This is the lower end plate of a furnace's table lift, 400 a year, and it takes up to 210 N downward from the lead screw. With x = y = 0 on the ram's axis and y rearward, it joins two Ø10 guide rods at x ±32 (seated 3 mm deep) and two stays at x ±20, y 112, all by M5 screws from below; at y 28 a 22 x 7 mm bearing lies flush with the top under a retainer with M4 screws at x ±35, and a Ø12 pulley nose reaches it from below. A NEMA 17 motor stands on top at y 82.9 with 3 mm of belt take-up, a switch rail lies against the front at y −20 (M4 at x −38 and −16), a 7 mm assembly rod must pass on the ram's axis, and there is room to x ±45 and y 126.

Alignment matters more here than strength: if rods and screw aren't parallel, the lift binds. So I mill the plate from 6061-T6 and bore the bearing seat and both rod seats to H7 in one set-up.

Thickness follows from the bearing. Its seat is 7 mm deep, and a 3 mm lip with an 18 mm bore takes the thrust and clears the pulley's nose, which makes 10 mm. Between rods and stays, 210 N at y 28 gives 4,410 N mm; over the section left beside the bearing that is under 5 MPa.

The plate is 88 mm wide where rods and retainer need it, and 58 behind, round motor and stays. Inner corners have R6 for the cutter. Motor spigot and screws sit in slots with 3 mm of travel, so the whole motor slides to tension the belt. The front edge is tapped for the rail, and an 8 mm hole lies on the ram's axis.

The model, in CadQuery:

```python
"""Drive plate."""

import cadquery as cq


def grid(xs, ys, centre=(0, 0)):
    return [(centre[0] + x, centre[1] + y) for x in xs for y in ys]


def row(pitch, count):
    return [pitch * (k - (count - 1) / 2) for k in range(count)]


PITCH = {3: 0.5, 4: 0.7, 5: 0.8, 6: 1.0}
CLEARANCE = {3: 3.4, 4: 4.5, 5: 5.5, 6: 6.6}
PLATE_THREAD = 8
BREAK = 0.4
COLUMN_Y = 112
DRIVE_Z, DRIVE_T, DRIVE_W, DRIVE_FRONT_Y, DRIVE_WAIST_Y, DRIVE_TAIL_W, DRIVE_REAR_Y = 24, 10, 88, -20, 48, 58, 121
ROD_D = 10
ROD_SEAT = 3
RODS = grid(row(64, 2), (0,))
MILLED_R = 6
STAYS = grid(row(40, 2), (COLUMN_Y,))
KEY_HOLE_D = 8
SCREW_Y = 28
FIXED_BEARING = (8, 12.5, 22, 7)
RETAINER_BORE = 18
RETAINER_XS = row(70, 2)
BELT_CENTRES = 54.9
MOTOR_Y = SCREW_Y + BELT_CENTRES
MOTOR_SPIGOT_D = 22
TAKE_UP = 3
MOTOR_SLOT_W, MOTOR_HOLES = MOTOR_SPIGOT_D + 0.2, grid(row(31, 2), row(31, 2))  # NEMA 17
MOTOR_SCREWS = [(x, MOTOR_Y + y) for x, y in MOTOR_HOLES]
RAIL_TOE_SCREWS = grid((-38, -16), (DRIVE_Z + DRIVE_T / 2,))

top = cq.Workplane("XY", origin=(0, 0, DRIVE_T))
front = cq.Workplane("XZ", origin=(0, DRIVE_FRONT_Y, -DRIVE_Z))

plate = (
    cq.Workplane("XY")
    .polyline([
        (-DRIVE_W / 2, DRIVE_FRONT_Y),
        (DRIVE_W / 2, DRIVE_FRONT_Y),
        (DRIVE_W / 2, DRIVE_WAIST_Y),
        (DRIVE_TAIL_W / 2, DRIVE_WAIST_Y),
        (DRIVE_TAIL_W / 2, DRIVE_REAR_Y),
        (-DRIVE_TAIL_W / 2, DRIVE_REAR_Y),
        (-DRIVE_TAIL_W / 2, DRIVE_WAIST_Y),
        (-DRIVE_W / 2, DRIVE_WAIST_Y),
    ])
    .close()
    .extrude(DRIVE_T)
    .edges("|Z and (not <Y)")
    .fillet(MILLED_R)
)

# NEMA 17 mount, slotted to take up the belt
plate = (
    plate.copyWorkplane(top)
    .pushPoints([(0, MOTOR_Y)])
    .slot2D(TAKE_UP + MOTOR_SLOT_W, MOTOR_SLOT_W, 90)
    .cutThruAll()
    .copyWorkplane(top)
    .pushPoints(MOTOR_SCREWS)
    .slot2D(TAKE_UP + CLEARANCE[3], CLEARANCE[3], 90)
    .cutThruAll()
)

# H7 seat of the 608
plate = (
    plate.copyWorkplane(top)
    .pushPoints([(0, SCREW_Y)])
    .cboreHole(RETAINER_BORE, FIXED_BEARING[2], FIXED_BEARING[3])
    .edges(cq.selectors.NearestToPointSelector((0, SCREW_Y, DRIVE_T)))
    .chamfer(BREAK)
)

plate = (
    plate.copyWorkplane(top)
    .pushPoints(RODS)
    .cboreHole(CLEARANCE[5], ROD_D, ROD_SEAT)
    .copyWorkplane(top)
    .pushPoints(STAYS)
    .hole(CLEARANCE[5])
    .copyWorkplane(top)
    .pushPoints([(0, 0)])
    .hole(KEY_HOLE_D)  # for the assembly rod, and for the key of a set screw inside the ram
    .copyWorkplane(top)
    .pushPoints(grid(RETAINER_XS, (SCREW_Y,)))
    .hole(4)
)

# blind threads
plate = (
    plate.copyWorkplane(front)
    .pushPoints(RAIL_TOE_SCREWS)
    .hole(4, PLATE_THREAD)
    .copyWorkplane(front)
    .pushPoints(RAIL_TOE_SCREWS)
    .hole(4 - PITCH[4], PLATE_THREAD + 2 * PITCH[4])
)

result = plate
```
